Two identical stepper motors in a mask aligner, one for the wafer lift and one for the loading hand, each need a pinion. One design should serve both, so please fit it to the tighter of the two places.

All heights are from the lower face of the mating gear, where the pinion's lower face should also lie:

| | Lift | Hand |
|---|---|---|
| Mating gear, module 1, 20° | 120 teeth | 48 teeth |
| Width of that gear | 6 mm | 6 mm |
| Distance of axes | 72 mm | 36 mm |
| End of the 5 mm motor shaft | 14 mm | 13 mm |
| Fixed surface below | -2 mm | -3 mm |

Both mating gears have teeth thinned by 0.06 mm. The motors give 0.26 N m and reverse often. The pinion must come off for a motor change. Make 240 a year.

Both places ask for the same gear: 2 × 72 - 120 = 24 teeth and 2 × 36 - 48 = 24 teeth. With 24 teeth at 20° the roots are not undercut.

I hob it from C45 steel and blacken it. The force at the teeth is 0.26 / 0.012 = 22 N. Over the 6 mm of contact that bends a tooth with about 22 / (6 × 1 × 0.34) = 11 N/mm². The toothed part is 7 mm wide and so covers the mating gear with 1 mm to spare. The teeth are thinned by 0.06 mm, so the pair cannot jam.

A hub brings the length to 13 mm, all that the hand motor's shaft offers. The hub is 14 mm across, smaller than the 21.5 mm root circle, so the hob runs out freely above it. Its wall of 4.5 mm gives an M3 set screw nine turns. The screw sits 10 mm up, clear of the teeth, and lets the pinion come off again.

CAD program (build123d, mm):

```python
"""Pinion."""

from functools import cache
from math import acos, cos, degrees, pi, radians, sin, tan
from build123d import *

ADD, CUT = Mode.ADD, Mode.SUBTRACT
UP, DOWN, RIGHT, LEFT, BACK, FRONT = (0, 0, 1), (0, 0, -1), (1, 0, 0), (-1, 0, 0), (0, 1, 0), (0, -1, 0)
TURN = {UP: Rot(0, 0, 0), DOWN: Rot(180, 0, 0), RIGHT: Rot(0, 90, 0), LEFT: Rot(0, -90, 0), BACK: Rot(-90, 0, 0), FRONT: Rot(90, 0, 0)}
STANDING = (Align.CENTER, Align.CENTER, Align.MIN)


def row(first, pitch, count):
    return [first + k * pitch for k in range(count)]


def polar(r, angle, about=(0, 0)):
    return about[0] + r * cos(radians(angle)), about[1] + r * sin(radians(angle))


def aim(points, way=UP, frames=(Location(),)):
    """Places at the points of each frame, their z axes along the way."""
    return [frame * Pos(*p) * TURN[way] for frame in frames for p in points]


MODULE = 1
BACKLASH = 0.06
PINION_TEETH = 24
PINION_W = 7


def section(axis, at):
    return {"x": Plane.YZ.offset(at), "y": Plane.XZ.offset(-at), "z": Plane.XY.offset(at)}[axis]


def push(sketch, length, axis, mode):
    extrude(sketch, length, dir={"x": RIGHT, "y": BACK, "z": UP}[axis], mode=mode)


def rods(d, length, points, way=UP, mode=ADD):
    with Locations(*aim(points, way)):
        Cylinder(d / 2, length, align=STANDING, mode=mode)


def disc(d, z0, z1, mode=ADD):
    rods(d, z1 - z0, [(0, 0, z0)], UP, mode)


def drill(d, depth, points, way=DOWN):
    rods(d, depth, points, way, CUT)


def gear_teeth(teeth, z0, z1):
    """Involute spur teeth of 20 degrees, one of them on +x."""
    pitch = MODULE * teeth / 2
    base, root, tip = pitch * cos(radians(20)), pitch - 1.25 * MODULE, pitch + MODULE
    involute = lambda r: tan(acos(base / r)) - acos(base / r)
    half = lambda r: degrees((pi * MODULE / 2 - BACKLASH) / (2 * pitch) + involute(pitch) - involute(max(r, base)))
    foot = max(root, base)
    with BuildLine() as tooth:
        for side in (-1, 1):
            ThreePointArc(*[polar(r, side * half(r)) for r in (foot, pitch, tip)])
            if foot > root:
                Line(polar(root, side * half(root)), polar(foot, side * half(foot)))
        Line(polar(tip, -half(tip)), polar(tip, half(tip)))
        Line(polar(root, half(root)), polar(root, 360 / teeth - half(root)))
    with BuildSketch(section("z", z0)) as sketch:
        make_face([edge.rotate(Axis.Z, a) for a in row(0, 360 / teeth, teeth) for edge in tooth.edges()])
    push(sketch.sketch, z1 - z0, "z", ADD)


@cache
def make_pinion():
    with BuildPart() as p:
        gear_teeth(PINION_TEETH, 0, PINION_W)
        disc(14, PINION_W, 13)
        disc(5, 0, 13, CUT)
        drill(3, 5.5, [(7, 0, 10)], LEFT)
    return p.part


result = make_pinion()
```
